- Carries a 30 × 24 mm carbon arm tube on a drone's body block and lets it fold down 97°.
- Datum: the block's flat face, x outward; z up from the tube's axis.
- Fold pin: 5 mm, at x -6, z -25, between ears 16.2 mm apart.
- Leg link: 5 mm pin at x 34, z -25; its fork, 16.2 mm inside, swings round it.
- Captive M6 knob at z 29, 16 mm from head to block. Collar 9.3 × 4 mm; a 2 mm keeper pin crosses 7 mm under the head, 3.3 mm off axis.
- Folded, a 4 mm catch pin 24 mm below the fold pin must enter.
- A cable funnel snaps through a 22 mm hole, 3 mm deep.
- A 3.2 mm blind rivet, grip 5.2 mm, enters the tube sideways at x 24.
- Loads: 75 N upward at x 413; in a hard landing, 845 N upward on the link's pin. Outdoors.
- 400 a year.

Thrust turns the arm up about a pin that lies below it, so the sleeve's end face can be the stop. Its moment is 75 N × 0.419 m = 31 N·m. A hard landing gives 845 N × 0.040 m = 34 N·m the same way. At the knob's height, 54 mm above the pin, that is up to 630 N of pressure on the block, and the knob needn't carry it.

I mill tube socket, keel and lug from one piece of 6061. The socket is 30.2 mm wide for the glue and 42 mm deep, which keeps the edge pressure on the tube to 3 or 4 MPa. The wall is 2.9 mm.

The keel underneath is 16 mm wide, with 0.1 mm a side in the ears. It ends in a 6 mm radius round the link's pin, so that the fork can swing. The catch's hole, 4.1 mm, sits at x 17.8, z -22.1, which the fold brings straight under the pin.

The lug on top is 12 mm wide and bored for the knob's collar and keeper.

CAD program (CadQuery, mm):

```python
"""Root sleeve. x counts outward from the drone's centre, so the block's flat face lies at x 162; z counts up from the tube's axis."""

from math import cos, radians, sin, sqrt
import cadquery as cq

SHEET = 2
DECK = 18  # half the room between the two plates of the drone's body
WAIST = DECK + SHEET
GLUE_GAP = 0.2
LEAD_IN = 0.5
BLOCK_OUT = 162
GUIDE_SEAT = 22
FOLD, EAR_R, FOLD_ANGLE = (156, -25), 6, 97  # the fold pin's x and z, the radius round the pins, and how far the arm folds down
CATCH_R = 24
CATCH_HOLE = (FOLD[0] + CATCH_R * sin(radians(FOLD_ANGLE)), FOLD[1] - CATCH_R * cos(radians(FOLD_ANGLE)))
PLUNGER_PIN = 4
PIN_D = 5
KEEL_W = 16
LOCK_Z, LUG_W, LUG_L, LOCK_CLEAR = 29, 12, 16, 6.4
KNOB_COLLAR = (9.3, 4)
LOCK_SEAT = (KNOB_COLLAR[0] + 0.2, KNOB_COLLAR[1] + 0.5)
KEEPER, KEEPER_AT, KEEPER_OFFSET = (2, 10), 7, 3.3  # a spring pin beside the knob's neck keeps it in the lug
SLEEVE_D = 36
SLEEVE_END = 207
SLEEVE_FLOOR = 3
WIRE_MOUTH = 1
TUBE_D = 30
RIVET_HOLE = 3.3
RIVET_SEAT = (7, 17)
RIVET_GRIP = 5.2
ROOT_RIVET_X = 186
LINK_TOP = (196, -25)


def bore(mouth, inward, d, depth, lead_in=0):
    tool = cq.Workplane(cq.Plane(origin=mouth, normal=inward)).circle(d / 2).extrude(depth)
    if lead_in:
        tool = tool.union(cq.Solid.makeCone(d / 2 + lead_in, d / 2, lead_in, cq.Vector(*mouth), cq.Vector(*inward)))
    return tool


def lock_way():
    """The holes of a lug for its captive knob."""
    mouth = (BLOCK_OUT + LUG_L, 0, LOCK_Z)
    keeper = (
        cq.Workplane("XZ")
        .moveTo(mouth[0] - KEEPER_AT, LOCK_Z - KEEPER_OFFSET)
        .circle(KEEPER[0] / 2)
        .extrude(LUG_W / 2 + 1, both=True)
    )
    return (
        bore(mouth, (-1, 0, 0), *LOCK_SEAT, LEAD_IN)
        .union(bore(mouth, (-1, 0, 0), LOCK_CLEAR, LUG_L))
        .union(keeper)
    )


r, keel_low = SLEEVE_D / 2, FOLD[1] - EAR_R


def blend(body):
    """Rounds the inner corners where a keel or lug meets the round sleeve."""
    return body.edges("|X").filter(lambda e: r - 2 < abs(e.Center().z) < r).fillet(5.5)


block = cq.Workplane("YZ", origin=(BLOCK_OUT, 0, 0))
sleeve = blend(
    block.circle(r)
    .extrude(SLEEVE_END - BLOCK_OUT)
    .moveTo(0, keel_low / 2)
    .rect(KEEL_W, -keel_low)
    .extrude(SLEEVE_END - BLOCK_OUT)
)
lug = blend(
    cq.Workplane("YZ", origin=(BLOCK_OUT, 0, 0))
    .circle(r)
    .extrude(LUG_L)
    .moveTo(0, LOCK_Z / 2)
    .rect(LUG_W, LOCK_Z)
    .extrude(LUG_L)
    .moveTo(0, LOCK_Z)
    .circle(LUG_W / 2)
    .extrude(LUG_L)
)

# the tongue
tongue = (
    cq.Workplane("XZ")
    .moveTo((FOLD[0] + BLOCK_OUT) / 2, FOLD[1])
    .rect(BLOCK_OUT - FOLD[0], 2 * EAR_R)
    .extrude(KEEL_W / 2, both=True)
    .union(cq.Workplane("XZ").moveTo(*FOLD).circle(EAR_R).extrude(KEEL_W / 2, both=True))
)

# the keel ends round the link's pin
relief = (
    cq.Workplane("XZ")
    .moveTo(LINK_TOP[0], keel_low)
    .threePointArc(
        (LINK_TOP[0] + EAR_R / sqrt(2), LINK_TOP[1] - EAR_R / sqrt(2)),
        (LINK_TOP[0] + EAR_R, LINK_TOP[1]),
    )
    .lineTo(LINK_TOP[0] + EAR_R, -WAIST - 3.5)
    .tangentArcPoint((3.5, 3.5))
    .lineTo(SLEEVE_END, -WAIST)
    .lineTo(SLEEVE_END, keel_low)
    .close()
    .extrude(r, both=True)
)
pins = cq.Workplane("XZ").pushPoints([FOLD, LINK_TOP]).circle(PIN_D / 2).extrude(r, both=True)
catch = cq.Workplane("XZ").moveTo(*CATCH_HOLE).circle((PLUNGER_PIN + 0.1) / 2).extrude(r, both=True)

rivet_at = (ROOT_RIVET_X, RIVET_SEAT[1], 0)
rivet_seat = bore(rivet_at, (0, 1, 0), RIVET_SEAT[0], 2)

result = (
    sleeve.union(lug)
    .union(tongue)
    .cut(relief)
    .cut(pins)
    .cut(catch)
    .cut(bore((SLEEVE_END, 0, 0), (-1, 0, 0), TUBE_D + GLUE_GAP, SLEEVE_END - BLOCK_OUT - SLEEVE_FLOOR, LEAD_IN))
    .cut(bore((BLOCK_OUT, 0, 0), (1, 0, 0), GUIDE_SEAT, SLEEVE_FLOOR, WIRE_MOUTH))
    .cut(lock_way())
    .cut(rivet_seat)
    .cut(bore(rivet_at, (0, -1, 0), RIVET_HOLE, RIVET_GRIP))
)
```
